Inside a small servo, this double gear links an idler to the next stage.

It runs on a fixed 2 mm steel pin; z is measured along the pin, and bosses face it at z = ±5.
- Idler: module 0.9, 13 teeth, shift 0.3, z = 0.5 to 4.3, at 10.84 mm. Our gear makes 1.3 turns per idler turn. The idler's hub, 5.6 mm in diameter, continues down to z = -4.8.
- Next gear's pinion: module 0.7, 10 teeth, shift 0.35, z = -2.95 to 0.3, at 10.82 mm. It must turn twice as fast as ours. Its wheel, 17 mm in diameter, lies at z = -4.85 to -2.95.

Torque reaches 0.2 N m with the output blocked. The gears are greased, and should be quiet and cheap at 200,000 a year.

The speeds fix the teeth: 13 / 1.3 = 10 for the idler and 2 x 10 = 20 for the next pinion. The centre distances then call for shifts of 0.3 and 0.15.

At 0.2 N m the small rim carries 0.2 / 0.0045 = 44 N. Over 3.8 mm of contact, with a form factor of 0.3, that is about 43 MPa. Acetal bears this for a blocked output, and the tooth roots are fully rounded. The small teeth are shortened to keep a land at the tip.

The 20-tooth wheel is 15.6 mm across and passes the idler's hub by 0.2 mm. Below it, the next wheel comes within 2.3 mm of our axis, so the sleeve there is only 3.8 mm in diameter. Sleeve and small rim end at z = ±4.85, which leaves 0.15 mm to each boss.

The bore is 2.1 mm. Injection moulding makes both rims in one piece.

CAD program (build123d, mm):

```python
"""Third gear."""

import math
from build123d import *

DRAFT = 0.7
KIT_BACKLASH = 0.15


def polar(radius, angle):
    return Vector(radius * math.cos(math.radians(angle)), radius * math.sin(math.radians(angle)))


def turned(points):
    """A solid of revolution about z, from (radius, z) corners."""
    with BuildPart() as solid:
        with BuildSketch(Plane.XZ):
            Polygon(*points, align=None)
        revolve(axis=Axis.Z)
    return solid.part


def post(diameter, z0, z1, draft=DRAFT):
    """A round boss or core pin, of that diameter at z0 and narrower toward z1."""
    return turned([(0, z0), (diameter / 2, z0), (diameter / 2 - abs(z1 - z0) * math.tan(math.radians(draft)), z1), (0, z1)])


def teeth(module, count, shift=0.0, backlash=KIT_BACKLASH, addendum=1.0):
    """A 20 degree involute gear's outline with fully rounded roots, and a tooth on +x."""
    pressure = math.radians(20)
    pitch = module * count / 2
    base, tip, root = pitch * math.cos(pressure), pitch + module * (addendum + shift), pitch - module * (1.25 - shift)
    involute = lambda angle: math.tan(angle) - angle
    thick = module * (math.pi / 2 + 2 * shift * math.tan(pressure)) - backlash / 2
    half = lambda r: math.degrees(thick / 2 / pitch + involute(pressure) - involute(math.acos(min(base / r, 1))))
    foot, step = max(base, root + 0.4 * module), 360 / count
    flank = [foot, foot + 0.4 * (tip - foot), tip]
    edges = []
    for at in (n * step for n in range(count)):
        edges += [Edge.make_three_point_arc(*[polar(r, at + side * half(r)) for r in flank]) for side in (-1, 1)]
        edges.append(Edge.make_line(polar(tip, at - half(tip)), polar(tip, at + half(tip))))
        edges.append(Edge.make_three_point_arc(polar(foot, at + half(foot)), polar(root, at + step / 2), polar(foot, at + step - half(foot))))
    face = Face(Wire(edges))
    return face if face.normal_at().Z > 0 else -face


GEAR_BORE_D = 2.1
GEAR_ROOM = 5
LEAD_IN = 0.3
FINE_BACKLASH = 0.08
GEAR_SLEEVE_D = 3.8
THIRD_PINION, THIRD_WHEEL = (0.9, 10, 0.3, 0.3, 4.85), (0.7, 20, 0.15, -2.7, 0.3)
SLEEVE_Z = GEAR_ROOM - 0.15


def pin_seat(diameter, mouth, floor):
    """A hole for a gear's pin, with a lead-in."""
    radius, lead = diameter / 2, math.copysign(LEAD_IN, floor - mouth)
    return turned([(0, mouth), (radius + LEAD_IN, mouth), (radius, mouth + lead), (radius, floor), (0, floor)])


def rim(module, count, shift, z0, z1):
    """A pinion's teeth are shortened, so that they keep a land at the tip."""
    with BuildPart() as solid:
        extrude(Plane.XY.offset(z0) * teeth(module, count, shift, FINE_BACKLASH, 0.85 if count < 15 else 1), amount=z1 - z0)
    return solid.part


def servo_gear(*rims, sleeve=(-SLEEVE_Z, SLEEVE_Z)):
    """One or two rims on a sleeve that runs on a steel pin."""
    z0, z1 = min(r[3] for r in rims), max(r[4] for r in rims)
    with BuildPart() as part:
        add([rim(*r) for r in rims])
        add([post(GEAR_SLEEVE_D, root, end) for root, end in ((z0, sleeve[0]), (z1, sleeve[1])) if abs(end - root) > 0.01])
        add(pin_seat(GEAR_BORE_D, sleeve[1], sleeve[0]), mode=Mode.SUBTRACT)
    return part.part


result = servo_gear(THIRD_WHEEL, THIRD_PINION)
```
